The last gear of a toy robot's arm drive must let go when a child forces the arm. It runs loose on the output shaft, and a spring presses it against face teeth on the shaft's flange.

Heights along the shaft, from the gearbox's parting plane:
- Shaft: acetal, 4.9 mm. Its flange face is at 9.7 mm and carries eight teeth, 0.6 mm high, from radius 4.5 to 6.7 mm, with flanks at 60° to the face.
- Spring: 6.6 mm outside, pressing with 8 N on the gear at 5 mm.
- Driving pinion: acetal, module 0.5, 10 teeth, profile shift 0.4, from 4 to 9.5 mm, 11.7 mm from the shaft's axis. Reduction 3.6:1.
- It carries the motor's 0.10 N m without slipping and slips by about 0.2 N m.
- No play in the clutch.
- 200,000 a year.

A 3.6:1 step from 10 teeth asks for 36, with a pitch diameter of 18 mm. Both mating parts are acetal, so I mould this gear in PA6, which wears better against it than acetal would.

The teeth are 4 mm wide. At 0.2 N m the pinion pushes with 200 / 9 = 22 N, and the tooth root sees 22 / (4 × 0.5 × 0.38) = 29 MPa, which PA6 bears. To slip, the gear slides back by 0.5 mm and stays within the pinion's length.

The eight face teeth match the shaft's in all but their flanks, which stand at 30° to the face, not 60°. They are 0.6 mm high across a 0.7 mm gap, so the tips stay clear and, once the shaft's flanks stand at 30° too, the flanks wedge together without play. With 60° and the spring's 8 N at 5.6 mm, the flanks alone would slip at 0.13 N m for friction of 0.2. But the gear has to slide back under load, and friction also holds it at the pinion and in the bore, each pressed with T / 8.46 mm. From T = 5.6 × (8 + 2 × µ × T / 8.46) × tan(60° + arctan µ), in N mm, it would slip at 0.14 N m for friction of 0.1, but only at 0.6 N m for 0.2, which is three times the limit and more than its teeth bear; from 0.23 it would jam.

So I draw the flanks at 30°. I ask the shaft's designer for 30° too, and the spring's designer for 30 N, with 0.8 mm wire and 6.8 mm outside; this gear doesn't work with a 60° shaft or an 8 N spring. By the same sum the clutch then slips at 0.13 N m for friction of 0.1 and at 0.19 N m for 0.2, but at 0.31 N m for 0.3. While the motor turns the gears, friction at the pinion and in the bore can't be counted on, so the flanks alone must carry its 0.10 N m: 5.6 × 30 × tan(30° + arctan µ) gives 0.11 N m even for friction of 0.05. The grease must therefore keep friction to 0.2; this needs a test with the real grease.

The bore is 5.02 mm, an easy running fit. A pin gate on the plain face keeps the teeth clean.

The part in CadQuery (millimetres):

```python
"""Clutch gear. Free on the output shaft; the spring presses its face teeth into those of the shaft."""

import math
import cadquery as cq

PLAY = 0.1  # between pieces that lie in each other
GEAR_RUN = 0.12
MODULE = 0.5
PRESSURE_ANGLE = 20
BACKLASH = 0.06
CLUTCH_TEETH = 36
CLUTCH_Z_SPAN = (5, 9)
DOGS, DOG_H, DOG_R = 8, 0.7, (4.5, 7)  # the clutch's face teeth
OUTPUT_STEM = 4.9


def tan(angle):
    return math.tan(math.radians(angle))


def polar(r, angle):
    return r * math.cos(math.radians(angle)), r * math.sin(math.radians(angle))


def mirrored(half):
    """An outline from its right half."""
    return [*half, *((-x, y) for x, y in reversed(half) if x)]


def toothed(teeth, z0, z1):
    """An involute spur gear with a tooth on +X."""
    # Each flank is one arc through three points of its involute, and runs on straight below the base circle
    pitch, angle = MODULE * teeth / 2, math.radians(PRESSURE_ANGLE)
    base, root, tip = pitch * math.cos(angle), pitch - 1.25 * MODULE, pitch + MODULE

    def half_tooth(r):
        at = math.acos(min(base / r, 1))
        return math.degrees((math.pi / 2 - BACKLASH / MODULE) / teeth + math.tan(angle) - angle - math.tan(at) + at)

    foot_angle = math.degrees(math.asin(base / root * math.sin(math.radians(half_tooth(base)))))
    outline = cq.Workplane("XY", origin=(0, 0, z0)).moveTo(*polar(root, -foot_angle))
    for k in range(teeth):
        turn = 360 * k / teeth
        rising, falling = ([polar(r, turn + s * half_tooth(r)) for r in (base, (base + tip) / 2, tip)] for s in (-1, 1))
        if k:
            outline = outline.lineTo(*polar(root, turn - foot_angle))
        outline = (
            outline.lineTo(*rising[0])
            .threePointArc(rising[1], rising[2])
            .lineTo(*falling[2])
            .threePointArc(falling[1], falling[0])
            .lineTo(*polar(root, turn + foot_angle))
        )
    return outline.close().extrude(z1 - z0)


def dog(z):
    """One of the clutch's face teeth, on +X. They bear on their flanks, at 30 degrees, with their tips clear, and so have no play."""
    inner, outer = DOG_R[0], DOG_R[1] - 0.3

    def section(r):
        foot, tip = (r * tan(90 / DOGS) + (DOG_H / 2 - h) / tan(30) for h in (0, DOG_H - PLAY))
        return mirrored([(foot, -0.3), (foot, 0), (tip, DOG_H - PLAY)])

    return (
        cq.Workplane("YZ", origin=(inner, 0, z))
        .polyline(section(inner)).close()
        .workplane(offset=outer - inner, origin=(inner, 0, z))
        .polyline(section(outer)).close()
        .loft(ruled=True)
    )


low, high = CLUTCH_Z_SPAN
gear = (
    toothed(CLUTCH_TEETH, low, high)
    .faces(">Z").workplane(origin=(0, 0, high))
    .hole(OUTPUT_STEM + GEAR_RUN)
)
for k in range(DOGS):
    gear = gear.union(dog(high).rotate((0, 0, 0), (0, 0, 1), 360 * k / DOGS))

result = gear
```
